- Two jobs in a power module: insulate the earthed steel roof from tall mains parts, and steer cooling air.
- Datum: x from centre, y from the front, z from the underside. Roof's inner face z 38.8.
- Choke: top z 37.9 at x 13.5; y 58.5 to 78.5.
- Capacitor, lying along y: 30 across, centred on x 16, top z 36.6; y 83.5 to 123.5. Its leads leave the rear end below z 22.5.
- Air flows from rear to front. It should pass the heat sink, which lies left of x 0, and not slip over the capacitor.
- Next part behind the capacitor: y 133.
- Required insulation gap without a barrier: 2.5 mm. Flame rating V0.
- Quantity: 200,000 a year.

The roof is 0.9 above the choke and 2.2 above the capacitor, both less than 2.5, so a barrier is needed. It must also be thin. I use 0.25 polycarbonate film, V0, with adhesive on the roof side.

The sheet is 28 wide, from x 0.5 to 28.5, and runs from y 45 to 125, past both parts.

The same film does the second job. Its rear end is folded down as a flap to z 25, so air arriving from the rear meets a wall above the capacitor and turns left into the sink. The flap hangs about 1.4 behind the can and ends at least 2.5 above its leads.

It is cut on a steel-rule die and the flap folded warm over a form, so that it keeps its angle.

The part in OpenSCAD (millimetres):

```openscad
// Roof liner. Insulates the cover from the bulk capacitor and the boost choke; its flap turns the air into the sink's fins.

$fn = 96;

T = 0.8; // all sheet metal
ROOF = 39.6;
ROOF_LINER_X = 14.5;
ROOF_LINER_W = 28;
ROOF_LINER_T = 0.25;
ROOF_LINER_FRONT = 45;
BAFFLE_Y = 125;
BAFFLE_Z = 25;

r = 1; // inside of the bend
outer_r = r + ROOF_LINER_T;
top = ROOF - T;
back = BAFFLE_Y + ROOF_LINER_T / 2;

// points of an arc about the centre of the bend
function bend(radius, from, to) =
    let (steps = $fn / 4)
    [for (i = [0:steps])
        let (a = from + (to - from) * i / steps)
        [back - outer_r + radius * cos(a), top - outer_r + radius * sin(a)]];

module liner() {
    translate([ROOF_LINER_X, 0, 0])
        rotate([90, 0, 90])
            linear_extrude(height = ROOF_LINER_W, center = true)
                polygon(concat(
                    [[ROOF_LINER_FRONT, top]],
                    bend(outer_r, 90, 0),
                    [[back, BAFFLE_Z], [back - ROOF_LINER_T, BAFFLE_Z]],
                    bend(r, 0, 90),
                    [[ROOF_LINER_FRONT, top - ROOF_LINER_T]]
                ));
}

liner();
```
